This frame closes the front of a bench instrument's case and carries everything mounted there. One design must suit both a module with a single recessed panel and one with three slide-in bays.

Datum: x from the middle, y rearwards from the case's front plane, z from the bench.

- Floor pan's top at z 13.5, lid's underside at z 206.5; M3 screws at x ±120, y 11.
- Pan, lid and sides are 358 wide inside; their bends begin at x ±177.5.
- Side flanges and front plates lie at y 0 to 1.5, against the frame.
- M3 threads: sides x ±173, z 62 and 162; plates x ±28, ±84, ±140, z 38 and 182; top rail x ±62, ±173, z 199; drip tray x 0, ±166, z 28.5.
- A recess 331.4 wide, from z 46 to 175, passes through.
- Cable plugs of 17.8 x 4.5 pass at (140, 196) and (30, 26).
- Up to 120 N on the upper edge.
- 200 a year.

The frame is mostly a hole with many threads round it, so it is 1.5 mm steel sheet, laser cut and bent, then powder coated with the screw seats masked for earthing.

The wall stands at y 1.5 to 3, directly behind the plates. Flanges at top and bottom run back to y 17. They take the pan's and lid's screws and stiffen the strips above and below the opening, which carry the 120 N.

The opening is 332 x 132 mm, from z 45 to 177. That leaves 0.3 mm beside the recess and 11.5 mm of sheet at each side for the side screws.

Sheet this thin holds too little thread for M3, so every thread is a clinch nut in a 4.2 mm hole. The six nuts at x ±173 stand 4.5 mm from the frame's outer edge, 0.3 mm less than M3 clinch nuts usually need. The edge can't go further out, as the bends of pan, lid and sides begin there, so these six are pressed in with the edge held in a fixture; left free, it would bulge into the bends. All holes are cut in every frame and only the nuts differ, so both modules share one blank. The two cable slots are 21 x 7 mm, and let a lead through with its plug on.

CAD program (build123d, mm):

```python
"""Front frame."""

from build123d import *

UP = (0, 0, 1)
DOWN = (0, 0, -1)
FRONT = (0, -1, 0)
REAR = (0, 1, 0)
RIGHT = (1, 0, 0)
BOTH = (-1, 1)
CUT = Mode.SUBTRACT
SHEET = 1.5
BEND = 1.5  # inside radius of every bend
FOLD = SHEET + BEND  # from the outside of a flange to where the flat begins
MID = SHEET / 2
CLINCH_HOLE = {3: 4.2, 4: 5.4}
HEIGHT = 208
FOOT_H = 12
FLOOR = FOOT_H + SHEET
LOW_SEAM = 50
HIGH_SEAM = 174
SIDE_Z = (LOW_SEAM + HIGH_SEAM) / 2
WALL_HALF, WALL_FLANGE = 177.5, 17
WINDOW_HALF, WINDOW_LOW, WINDOW_HIGH = 166, 45, 177
GUIDE_SCREW_X = 173  # 4.5 from the outer edge, which a fixture holds while these nuts are pressed in
GUIDE_SCREW_Z = 50
SIDE_SCREWS = [(s * GUIDE_SCREW_X, SIDE_Z + k * GUIDE_SCREW_Z) for s in BOTH for k in BOTH]
FLANGE_SCREW_X, FLANGE_SCREW_Y = 120, 11
RAIL_SCREWS = [(x, 199) for x in (-GUIDE_SCREW_X, -62, 62, GUIDE_SCREW_X)]
STATUS_WAY = (140, 196)
LEAK_WAY = (30, 26)
WAY_SLOT = (21, 7)
LEAK_SCREWS = [(x, 28.5) for x in (-166, 0, 166)]
BAY = 112
BAY_SCREWS = [(s * 28, z) for s in BOTH for z in (38, 182)]
PANEL_SCREWS = [(s * BAY + x, z) for s in BOTH for x, z in BAY_SCREWS]


def block(x, y, z, r=0, along=Axis.Z, mode=Mode.ADD):
    """A box between two limits on each axis, with the edges along one axis rounded."""
    (x0, x1), (y0, y1), (z0, z1) = sorted(x), sorted(y), sorted(z)
    box = Solid.make_box(x1 - x0, y1 - y0, z1 - z0, Plane((x0, y0, z0)))
    add(box.fillet(r, box.edges().filter_by(along)) if r else box, mode=mode)


def span(half, middle=0):
    return middle - half, middle + half


def facing(points, way):
    return [Plane(point, z_dir=way).location for point in points]


def on_top(points, z):
    return [(x, y, z) for x, y in points]


def on_front(points, y):
    return [(x, y, z) for x, z in points]


def drill(points, way, d, depth, lead_in=0):
    """Holes into the face that looks this way."""
    with Locations(*facing(points, way)):
        Cylinder(d / 2, depth, align=(Align.CENTER, Align.CENTER, Align.MAX), mode=CUT)
        if lead_in:
            Cone(d / 2, d / 2 + lead_in, lead_in, align=(Align.CENTER, Align.CENTER, Align.MAX), mode=CUT)


def cable_slots(points, y, depth=SHEET, size=WAY_SLOT):
    """Level slots, from this y to the rear."""
    with BuildSketch(Plane.XZ.offset(-y)) as slots, Locations(*points):
        SlotOverall(*size)
    extrude(slots.sketch, amount=depth, dir=REAR, mode=CUT)


def folded(axis, limits, *corners):
    """A strip of sheet that follows these corners of its middle line, between two limits along the axis."""
    line = [Vector(*c) for c in corners]
    normals = [(b - a).normalized().cross(Vector(0, 0, 1)) for a, b in zip(line, line[1:])]
    steps = [normals[0], *((a + b) / (1 + a.dot(b)) for a, b in zip(normals, normals[1:])), normals[-1]]
    sides = {s: [p + step * (s * MID) for p, step in zip(line, steps)] for s in BOTH}
    face = Face(Wire.make_polygon(sides[1] + sides[-1][::-1]))
    for k in range(1, len(line) - 1):
        outer = 1 if normals[k - 1].cross(normals[k]).Z > 0 else -1
        for s, radius in ((outer, FOLD), (-outer, BEND)):
            face = face.fillet_2d(radius, [face.vertices().sort_by_distance(sides[s][k])[0]])
    plane, way = {"x": (Plane.YZ.offset(limits[0]), RIGHT), "y": (Plane.XZ.offset(-limits[0]), REAR), "z": (Plane.XY.offset(limits[0]), UP)}[axis]
    extrude(plane * face, amount=limits[1] - limits[0], dir=way)


def end_wall(y, inward):
    """The front or rear wall, with flanges for pan and lid."""
    wall, edge = y + inward * (SHEET + MID), y + inward * WALL_FLANGE
    folded("x", span(WALL_HALF), (edge, FLOOR + MID), (wall, FLOOR + MID), (wall, HEIGHT - SHEET - MID), (edge, HEIGHT - SHEET - MID))
    screws = [(s * FLANGE_SCREW_X, y + inward * FLANGE_SCREW_Y) for s in BOTH]
    drill(on_top(screws, FLOOR), DOWN, CLINCH_HOLE[3], SHEET)
    drill(on_top(screws, HEIGHT - SHEET), UP, CLINCH_HOLE[3], SHEET)
    drill(on_front(SIDE_SCREWS, y + inward * SHEET), (0, -inward, 0), CLINCH_HOLE[3], SHEET)


with BuildPart() as frame:
    end_wall(0, 1)
    block(span(WINDOW_HALF), (0, FOLD), (WINDOW_LOW, WINDOW_HIGH), 2, Axis.Y, CUT)
    drill(on_front(BAY_SCREWS + PANEL_SCREWS + RAIL_SCREWS + LEAK_SCREWS, SHEET), FRONT, CLINCH_HOLE[3], SHEET)
    cable_slots([STATUS_WAY, LEAK_WAY], SHEET)

result = frame.part
```
